Poured foam fills most of a small drone's wing panel, but the bay next to the fuselage stays empty for plugs and leads. This rib, 245 mm from the aircraft's centre, is the wall between them. It also steadies the sleeves of the joiner tubes. Positions are y aft from the nose and z above the chord plane.

- Fit between two 0.4 mm skins; leading edge y = 336, trailing edge y = 784.
- Main sleeve 17.5 mm at (520, 4); rear sleeve 13 mm at (650, 0.5).
- Cross a 2 mm spar web at y = 443, swept 26°, which is already standing in the lower skin; carbon caps 8 × 0.8 mm lie above and below it.
- Pass a 12.5 mm conduit at (574, 1), running 17° off square, and, in the right wing only, a 1.4 mm antenna lead at (588, 1).
- Stop behind a 2 mm rod in the leading edge.
- Allow 160 N from the main sleeve.
- Same shape left and right; 80 a year.

Because it dams the foam, this rib has no lightening windows. It is a solid plate of 2 mm birch plywood, laser-cut. The main sleeve presses on it with 160 / (17.5 × 2) = 4.6 MPa, which the wood can take across that small area.

The spar web is already in place, so the rib has to come down over it. A slot runs from mid-height to the lower edge, and the web's own slot takes the other half. The web crosses at 26°, so a square-cut slot must be 3.4 mm wide for a 2 mm web. The cap notches are 10.1 mm wide for the same reason.

The conduit's hole is likewise stretched to 13.9 × 12.7 mm. The sleeves' holes are 0.2 mm over size for glue.

The outline is drawn small enough for a square edge to fit the swept, tapering skins on both faces. The front is cut off straight behind the rod.

The plate alone does not complete the dam. Where it begins, the skins are about 10 mm apart, and the 2 mm rod ahead of it leaves a gap above and below itself. The plate ends 16 mm short of the trailing edge, which leaves a gap nearly 4 mm high between the skins, and the 3 mm antenna hole is empty in the left wing and only partly filled by the lead in the right. Foam would creep through these openings into the empty bay, so tape on the rib's root side closes them all before it is poured. The tape runs on past both ends of the plate, down to the lower skin, and in the right wing it is pressed close round the lead. It is peeled off once the foam has set, before the upper skin is bonded on.

CAD program (CadQuery, mm):

```python
"""Rib A. Tape on its root side closes both ends and the antenna hole while the foam is poured."""

import math
import cadquery as cq

BOND = 0.2  # glue line
THIN_PLY = 2
ROOT_X, TIP_X = 180, 930
LEAD_Y, LEAD_SWEEP = 200, 29
TRAIL_Y, TRAIL_SWEEP = 718, 15
ROOT_CREST, TIP_CREST = (28, 25), (14, 10)  # above and below the chord plane
FLAP, KNEE, EDGE = 50, 5, 0.9  # elevon's chord; half thickness at the hinge and at the trailing edge
SKIN = 0.4
CONDUIT_D = 12.5
FEED_OFF = 14
FEED_HOLE = 3
RIB_X = 245
SPAR_SHARE = 0.24
CAP_W = 8
CAP_T = 0.8
LEAD_ROD_D = 2
SLEEVE = 1.5
REAR_SLEEVE_D = 13
JOINERS = [(520, 4, 16 + SLEEVE), (650, 0.5, REAR_SLEEVE_D)]  # y, z, diameter outside the sleeve
PLUG_Y = 560
LOOM_X = 200
LOOM_SLOPE = 0.31
FITTING_Z = 1


def tan(angle):
    return math.tan(math.radians(angle))


def cos(angle):
    return math.cos(math.radians(angle))


def mix(a, b, share):
    return a + (b - a) * share


def lead(x):
    return LEAD_Y + x * tan(LEAD_SWEEP)


def trail(x):
    return TRAIL_Y + x * tan(TRAIL_SWEEP)


def spar(x):
    return mix(lead(x), trail(x), SPAR_SHARE)


def loom(x):
    """The servo lead's way through the ribs."""
    return PLUG_Y + (x - LOOM_X) * LOOM_SLOPE


def along_span(x):
    return (x - ROOT_X) / (TIP_X - ROOT_X)


SPAR_SWEEP = math.degrees(math.atan((spar(TIP_X) - spar(ROOT_X)) / (TIP_X - ROOT_X)))


def flank(front, back, crest, inset, tail):
    """One side of an aerofoil as (y, height) from its nose: a curve to the hinge, then a straight to tail short of the trailing edge."""
    length, slope = back - front - FLAP, (KNEE - EDGE) / FLAP
    poles = [(front + u * length, h) for u, h in ((0, 0), (0, 0.55 * crest), (0.12, 1.3 * crest), (0.5, 1.22 * crest), (0.85, KNEE + 0.15 * length * slope), (1, KNEE))]
    rates = [(b[0] - a[0], b[1] - a[1]) for a, b in zip(poles, poles[1:])]
    curve = lambda ps, t: [sum(p[k] * math.comb(len(ps) - 1, i) * t**i * (1 - t) ** (len(ps) - 1 - i) for i, p in enumerate(ps)) for k in (0, 1)]
    spots = [(curve(poles, k / 12), curve(rates, k / 12)) for k in range(13)]
    spots += [((back - d, EDGE + d * slope), rates[-1]) for d in (mix(FLAP, tail, 0.55), tail)]
    out = []
    for (y, h), (dy, dh) in spots:
        depth = inset * math.hypot(dy, dh / cos(LEAD_SWEEP)) / (dy * dy + dh * dh)
        out.append((y + dh * depth, h - dy * depth))
    return out


def aerofoil(upper, lower, put):
    """A closed section from two flanks; put turns (y, height) into a point."""
    points = [cq.Vector(*put(y, h)) for y, h in upper[::-1]] + [cq.Vector(*put(y, -h)) for y, h in lower[1:]]
    curve = cq.Edge.makeSpline(points, parameters=list(range(len(points))))
    return cq.Wire.assembleEdges([curve, cq.Edge.makeLine(points[-1], points[0])])


def wing_flanks(x, inset, tail):
    """The panel's upper and lower flank at x, ruled between root and tip."""
    ends = [[flank(lead(at), trail(at), h, inset, tail) for h in crest] for at, crest in ((ROOT_X, ROOT_CREST), (TIP_X, TIP_CREST))]
    return [[(mix(a[0], b[0], along_span(x)), mix(a[1], b[1], along_span(x))) for a, b in zip(root, tip)] for root, tip in zip(*ends)]


def wing_section(x, inset, tail):
    return aerofoil(*wing_flanks(x, inset, tail), lambda y, z: (x, y, z))


def panel(inset):
    """The left wing panel, drawn in by inset."""
    tail = max(14 * inset - 4, 0)
    return cq.Solid.makeLoft([wing_section(x, inset, tail) for x in (ROOT_X - 20, TIP_X + 20)], True)


def depth(x, y, inset):
    """The lowest and highest z of the panel at x, y."""
    line = cq.Edge.makeLine(cq.Vector(x, y, -100), cq.Vector(x, y, 100))
    return sorted(v.Z for v in line.intersect(panel(inset)).Vertices())


def cap_z(x):
    """The middles of the lower and upper spar cap at x."""
    ends = [depth(at, spar(at), SKIN + BOND + CAP_T / 2) for at in (ROOT_X, TIP_X)]
    return [mix(a, b, along_span(x)) for a, b in zip(*ends)]


def rib_outline(x, thick, inset=SKIN + 0.15):
    """A square-cut plate that fits the swept panel on both of its faces: x aft, y up."""
    inboard, outboard = (wing_flanks(at, inset, 16) for at in (x - thick / 2, x + thick / 2))
    sides = [[(mix(o[0], i[0], min(max(k - 4, 0) / 4, 1)), o[1]) for k, (i, o) in enumerate(zip(a, b))] for a, b in zip(inboard, outboard)]
    return aerofoil(*sides, lambda y, z: (y, z, 0))


def lead_rod(x):
    """The middle of the rod in the leading edge."""
    return lead(x) + (SKIN + 0.1 + LEAD_ROD_D / 2) / cos(LEAD_SWEEP)


def rib(x, thick):
    holes = [(y, z, d + BOND) for y, z, d in JOINERS]
    holes.append((loom(x) + FEED_OFF, FITTING_Z, FEED_HOLE))
    skew = lambda width: width / cos(SPAR_SWEEP) + thick * tan(SPAR_SWEEP) + BOND
    low, high = cap_z(x)
    nose = lead_rod(x + thick / 2) + (LEAD_ROD_D / 2 + 0.1) / cos(LEAD_SWEEP)
    slot_length = round(CONDUIT_D * math.hypot(1, LOOM_SLOPE) + thick * LOOM_SLOPE + BOND, 1)
    slot_height = CONDUIT_D + BOND

    profile = (
        cq.Sketch()
        .face(rib_outline(x, thick))
        .push([(nose - 10, 0)])
        .rect(20, 40, mode="s")
        .push([(spar(x), high - CAP_T / 2 - 0.1 + 5), (spar(x), low + CAP_T / 2 + 0.1 - 5)])
        .rect(skew(CAP_W), 10, mode="s")
        .push([(spar(x), (low + high) / 2 - 20)])
        .rect(skew(THIN_PLY), 40, mode="s")
        .push([(loom(x), FITTING_Z)])
        .slot(slot_length - slot_height, slot_height, mode="s")
    )
    for y, z, d in holes:
        profile = profile.push([(y, z)]).circle(d / 2, mode="s")
    profile = profile.reset()

    return cq.Workplane("XY").placeSketch(profile).extrude(thick / 2, both=True)


result = rib(RIB_X, THIN_PLY)
```
